- Holds one ball bearing of a horizontal hinge shaft in front of an upright plate. The shaft swings a toilet's seat cover.
- Bearing: 12 x 28 x 8 mm, with an inner ring 17.1 mm across. The shaft passes right through.
- Datum: the shaft's axis. The plate's front face is 18 mm behind it, with 4.5 mm holes 18 mm above and below axis height.
- Worst load: a drive chain beside one of the blocks pulls the shaft toward the plate with 1.1 kN. The same design serves at all three places.
- Room: 16.5 mm along the shaft, 24.5 mm above the axis, 43.5 mm ahead of the plate.
- Surroundings: damp, some splashes.
- Three a year.

With the plate only 18 mm behind the axis, a bearing of 28 mm leaves 4 mm of metal there. A solid block suits that better than a bent bracket. It is milled from 6061-T6 plate in two set-ups, 16 mm thick, 46 mm high and 38 mm deep.

The seat is bored 27.98 mm, a press fit, and 8 mm deep, so the bearing lies flush. Behind it a 22 mm hole leaves a 3 mm shoulder for the outer ring and clears the 17.1 mm inner ring. A 0.5 mm chamfer starts the bearing straight.

The chain presses the block against the plate, so the screws hardly see its pull. Two M4 threads, 12 mm deep, are enough. They lie above and below the seat, clear of the bore. The front edges are rounded to 14 mm, and 6 mm of metal remains ahead of the bearing.

The part in build123d (millimetres):

```python
"""Hinge block, drawn lying on its side: Z is the shaft's axis, with z = 0 at the seat's open face; X points back to the plate, and Y is upright."""

from build123d import *

RIGHT, LEFT, REAR, FRONT, UP, DOWN = (Vector(v) for v in [(1, 0, 0), (-1, 0, 0), (0, 1, 0), (0, -1, 0), (0, 0, 1), (0, 0, -1)])
UNDER = (Align.CENTER, Align.CENTER, Align.MAX)
SIDES = (-1, 1)
BOWL_Y = -90
BEARING_6001 = (12, 28, 8, 17.1)
SEAT_6001 = BEARING_6001[1] - 0.02
HOUSING_MOUTH = 22
HINGE_Y = -108
HINGE_BLOCK_T = 16
HINGE_BLOCK_H = 46
HINGE_BLOCK_NOSE = 20
HINGE_BLOCK_R = 14
HINGE_BLOCK_HOLES = 36
HINGE_BLOCK_THREAD = 12
PITCH = {3: 0.5, 4: 0.7, 5: 0.8, 6: 1, 8: 1.25}


def at(x, y, z, up=UP, along=None):
    """A place whose own z points along up, and whose own x along along."""
    return Location(Plane((x, y, z), x_dir=along or (REAR if abs(up.X) > 0.9 else RIGHT), z_dir=up))


def bore(d, depth):
    Cylinder(d / 2, depth, align=UNDER, mode=Mode.SUBTRACT)


def tapped(d, depth):
    """A blind thread, drilled three pitches deeper."""
    bore(d, depth)
    bore(d - PITCH[d], depth + 3 * PITCH[d])


def hinge_block_outline():
    with BuildSketch() as outline:
        with Locations((BOWL_Y - HINGE_Y, 0)):
            Rectangle(BOWL_Y - HINGE_Y + HINGE_BLOCK_NOSE, HINGE_BLOCK_H, align=(Align.MAX, Align.CENTER))
        fillet(outline.vertices().group_by(Axis.X)[0], HINGE_BLOCK_R)
    return outline.sketch


with BuildPart() as block:
    extrude(hinge_block_outline(), amount=-HINGE_BLOCK_T)
    bore(SEAT_6001, BEARING_6001[2])
    chamfer(block.faces().sort_by(Axis.Z)[-1].inner_wires().edges(), 0.5)
    bore(HOUSING_MOUTH, HINGE_BLOCK_T)
    with Locations(*[at(BOWL_Y - HINGE_Y, side * HINGE_BLOCK_HOLES / 2, -HINGE_BLOCK_T / 2, RIGHT) for side in SIDES]):
        tapped(4, HINGE_BLOCK_THREAD)

result = block.part
```
